- Lower bearing and contact carrier of a drop-out fuse, 100 A. 20,000 a year, outdoors.
- Datum: the trunnion axis; x toward the fuse, z up.
- Mounting: the underside of a 28 mm wide lug, at z = 34 and ending at x = -50.5. One M8 bolt at x = -62. A 36 mm wide copper terminal goes on the same bolt below. The part must not turn on the bolt.
- Toggle: 12 mm trunnions, 64 mm over their ends; hubs 51 mm over their outer faces and 15.5 mm in radius, but cut back so that from 90 degrees open they reach only 6.5 mm behind the axis. The hubs' stop faces stand 75 degrees above the x axis when closed and reach out to a radius of 21 mm. It is lowered in from above while open, and must not jump out when closed.
- Two contact strips with backing springs, 12 mm wide and 2.1 mm thick together, centred 19.5 mm each side. Each is held by two 3 mm rivets, at x = -39.5 and -33.5. They hang behind the toggle's cams, which are 41 mm over their outer faces and whose rear is at x = -18.5.
- The toggle's neck, 12 mm thick, and a latch flap on it, 24 mm wide, swing forward 155 degrees and must be stopped there. Knock: about 80 Nm.

Bearings, stops, contact seats and current path meet in one piece, so it is investment cast. Aluminium bronze conducts, resists weather and takes the knock.

Two 5.5 mm cheeks hold the trunnions in slots 12.4 mm wide, open at the top. Their horns flare to lead the toggle in. Inside each cheek a guard runs 0.3 mm outside the hub, so a closed toggle cannot jump out, and a stop below meets the toggle after 155 degrees.

A 4 mm roof carries the riveted contacts. Its 27 mm gap lets the toggle's neck and flap through. At the rear a 9 mm tongue goes under the lug, while the back wall stands 0.5 mm from the lug's end and keeps the hinge from turning. Across the bolt hole the tongue has about 475 mm³, so the knock gives some 170 MPa. That needs a drop test.

The contact and terminal seats are polished.

The part in build123d (millimetres):

```python
"""Hinge body."""

from math import cos, radians, sin
from build123d import *

def polar(r, angle, start=(0, 0)):
    return start[0] + r * cos(radians(angle)), start[1] + r * sin(radians(angle))


SWING = 155
BOLT_HOLE = 9
BOLT_X = 65
RIVET_PLAY = 0.2
LUG_Z = 5
LOWER_W = 36
PIVOT_X, PIVOT_Z = 127, -29
SLOT_R = 6.2
HINGE_W, HINGE_WALL, HINGE_BACK, ROOF_Z, ROOF_T, ROOF_GAP = 63, 5.5, -50, 37, 4, 27
SHOULDER = (-11.5, 21)  # lower edge of the roof's front wall
HORN_Z, HORN_LEAD, ROOF_LEAD = 31, (3.5, 15), 3  # the horns' inner faces and the roof's gap flare, to lead toggle and latch flap in
TONGUE_T, TONGUE_X = 9, -75
TONGUE_Z = LUG_Z - TONGUE_T - PIVOT_Z
CHEEK = [(HINGE_BACK, ROOF_Z), (HINGE_BACK, 23, 3), (-2, -23, 8), (16, -18, 6), (15, HORN_Z, 2), (10, HORN_Z, 2), (SLOT_R, 12, 10),
         (SLOT_R, 0), (-SLOT_R, 0), (-SLOT_R, 5, 6), SHOULDER, (SHOULDER[0], ROOF_Z, 2)]
CHEEK_RIB, CHEEK_RIB_W, CHEEK_RIB_H = ((-41, 27), (-3, -10)), 4, 1.5
HUB_R = 15.5
GUARD_X, GUARD_W, GUARD_PLAY = -7, 4.5, 0.3  # the hubs turn under two guards, which keep the trunnions down against stick and recoil
GUARD = [(SHOULDER[0] - ROOF_T, 8), (GUARD_X, 8), (GUARD_X, 17, 2), (SHOULDER[0], 26), (SHOULDER[0] - ROOF_T, 26)]
STOP_ANGLE, STOP_R, STOP_W = 75, 21, 7
STOP = [polar(15, STOP_ANGLE - SWING), (GUARD_X, -13.5), (GUARD_X, -16), (-2.5, -20.5), polar(STOP_R, STOP_ANGLE - SWING)]
CONTACT_Y = 19.5
CONTACT_RIVET_D, CONTACT_RIVETS = 3, (-39.5, -33.5)


def outline(corners):
    """A face through corners (x, y) or (x, y, radius)."""
    with BuildSketch(mode=Mode.PRIVATE) as sketch:
        with BuildLine():
            Polyline([c[:2] for c in corners], close=True)
        make_face()
        for x, y, radius in (c for c in corners if len(c) == 3):
            fillet(sketch.vertices().sort_by_distance((x, y, 0))[0], radius)
    return sketch.sketch


def slab(corners, width, y=0):
    """A side outline, extruded evenly about y."""
    with BuildPart(mode=Mode.PRIVATE) as body:
        with BuildSketch(Plane.XZ.offset(-y)):
            add(outline(corners))
        extrude(amount=width / 2, both=True)
    return body.part


inside, under, front = HINGE_W - 2 * HINGE_WALL, ROOF_Z - ROOF_T, SHOULDER[0]
roof = [(HINGE_BACK, TONGUE_Z), (HINGE_BACK + HINGE_WALL, TONGUE_Z), (HINGE_BACK + HINGE_WALL, under, 0.5), (front - ROOF_T, under, 2),
        (front - ROOF_T, SHOULDER[1]), SHOULDER, CHEEK[-1], CHEEK[0]]
with BuildPart() as guard:
    add(slab(GUARD, GUARD_W, (GUARD_W - inside) / 2))
    Cylinder(HUB_R + GUARD_PLAY, HINGE_W, rotation=(90, 0, 0), mode=Mode.SUBTRACT)
    fillet(guard.edges().filter_by(Axis.Y).group_by(Axis.X)[-1].sort_by(Axis.Z)[0], 0.8)
with BuildPart() as hinge:
    add(slab(CHEEK, HINGE_WALL, (HINGE_WALL - HINGE_W) / 2))
    Cylinder(SLOT_R, HINGE_W, rotation=(90, 0, 0), mode=Mode.SUBTRACT)
    fillet(hinge.faces().sort_by(Axis.Y)[0].edges(), 0.8)
    with BuildSketch(Plane.XZ.offset(HINGE_W / 2)):
        SlotArc(Edge.make_line(*CHEEK_RIB), CHEEK_RIB_W)
    extrude(amount=CHEEK_RIB_H)
    fillet(hinge.faces().sort_by(Axis.Y)[0].edges(), 1.4)
    with BuildSketch(Plane.YZ):
        add(outline([(-inside / 2, HORN_Z - HORN_LEAD[1]), (-inside / 2, HORN_Z), (-inside / 2 - HORN_LEAD[0], HORN_Z)]))
    extrude(amount=STOP_R, mode=Mode.SUBTRACT)
    add([guard.part, slab(STOP, STOP_W, (STOP_W - inside) / 2)])
    mirror(about=Plane.XZ)
    add(slab(roof, inside))
    with BuildSketch(Plane.YZ.offset(HINGE_BACK + HINGE_WALL)):  # the toggle swings through the roof
        with Locations((0, ROOF_Z)):
            Rectangle(ROOF_GAP, 2 * ROOF_Z)
            RegularPolygon(ROOF_GAP / 2 + ROOF_LEAD, 4)
    extrude(amount=HINGE_W, mode=Mode.SUBTRACT)
    with BuildSketch(Pos(front)):
        RegularPolygon(ROOF_GAP / 2 + ROOF_LEAD, 4)
    extrude(amount=ROOF_Z, mode=Mode.SUBTRACT)
    with BuildSketch(Plane.XY.offset(TONGUE_Z)):
        add(outline([(HINGE_BACK, inside / 2), (TONGUE_X, LOWER_W / 2, 4), (TONGUE_X, -LOWER_W / 2, 4), (HINGE_BACK, -inside / 2)]))
        with Locations((BOLT_X - PIVOT_X, 0)):
            Circle(BOLT_HOLE / 2, mode=Mode.SUBTRACT)
    extrude(amount=TONGUE_T)
    fillet(hinge.edges().sort_by_distance((HINGE_BACK, 0, TONGUE_Z + TONGUE_T))[0], 1)
    with Locations([(x, side * CONTACT_Y) for x in CONTACT_RIVETS for side in (-1, 1)]):
        Hole((CONTACT_RIVET_D + RIVET_PLAY) / 2)

result = hinge.part
```
